A drone's spray rod swings on this small piece, which joins the clamp on the arm to a flexible silicone root.

All positions are from the swivel axis, with the rod hanging.

- The clamp has two cheeks 26 mm apart, with an M4 screw as pin, and a pocket 13 mm high round the axis.
- The pocket's lower edge lies 2 mm inboard and 6.5 mm down. Its upper edge lies 3.7 mm outboard and 6.5 mm up. The rod should rest on the first when plumb, and on the second at 135 degrees.
- The root is 19 mm across and begins 12 mm down. It has a slot 12 x 4 mm, 14 mm deep, wide side along the axis, and a cross hole 20 mm down for a 2.9 mm tapping screw.
- The rod weighs 0.2 kg; when crops strike it, the root bends first.
- Pesticide, sun; 8,000 a year.

One plate thickness settles most of this piece. A blade 4 mm thick, centred on the axis, has its face 2 mm inboard, where the clamp's lower edge stops it plumb. Turned by 135 degrees, its other face meets the upper edge. The same 4 mm also fits the root's slot.

The barrel is 12 mm across, which leaves 0.5 mm in the pocket and 3.9 mm of plastic round the 4.2 mm bore. It is 26 mm long, so the cheeks press on its ends and hold the rod by friction.

Below it the blade is 19 mm wide, as wide as the root, and gives the silicone a shoulder. A 12 mm tongue goes on into the slot, with a 2.4 mm pilot hole for the cross screw, so the root cannot pull off.

PA6-GF30 is stiff and takes a tapping screw well. The mould parts in the blade's middle plane, and a pin from each side forms the bore.

CAD program (CadQuery, mm):

```python
"""Rod swivel."""

import cadquery as cq

DEEP_DRAFT = 0.6
PILOT = {3: 2.4, 4: 3.2}  # for ST2.9 and ST3.9 tapping screws
SWIVEL_D = 12
SWIVEL_HALF = 13
SWIVEL_HOLE = 4.2
TONGUE = (12, 4, 14)
SOFT_D, SOFT_Z = 19, (-12, -48)
ALONG_X = "YZ"  # sketches in y, z
ALONG_Y = "ZX"  # sketches in z, x


def ridged(z0, z1, width, half):
    """An outline extruded both ways from the parting line, with draft."""
    return (
        cq.Workplane(ALONG_Y)
        .center((z0 + z1) / 2, 0)
        .rect(abs(z1 - z0), width)
        .extrude(half, both=True, taper=DEEP_DRAFT)
    )


ROOT_SCREW_Z = (SOFT_Z[0] - TONGUE[2] / 2 - 1, SOFT_Z[1] + TONGUE[2] / 2 + 1)


def tongue(z0, z1):
    """A flat blade that sticks in the silicone root."""
    return ridged(z0, z1, TONGUE[0], TONGUE[1] / 2)


swivel = (
    cq.Workplane(ALONG_X)
    .circle(SWIVEL_D / 2)
    .extrude(SWIVEL_HALF, both=True)
    .union(ridged(SOFT_Z[0], 0, SOFT_D, TONGUE[1] / 2))
    .union(tongue(SOFT_Z[0] + 1, SOFT_Z[0] - TONGUE[2]))
    .cut(cq.Workplane(ALONG_X).circle(SWIVEL_HOLE / 2).extrude(SWIVEL_HALF, both=True))
    .cut(cq.Workplane(ALONG_Y).center(ROOT_SCREW_Z[0], 0).circle(PILOT[3] / 2).extrude(5, both=True))
)

result = swivel
```
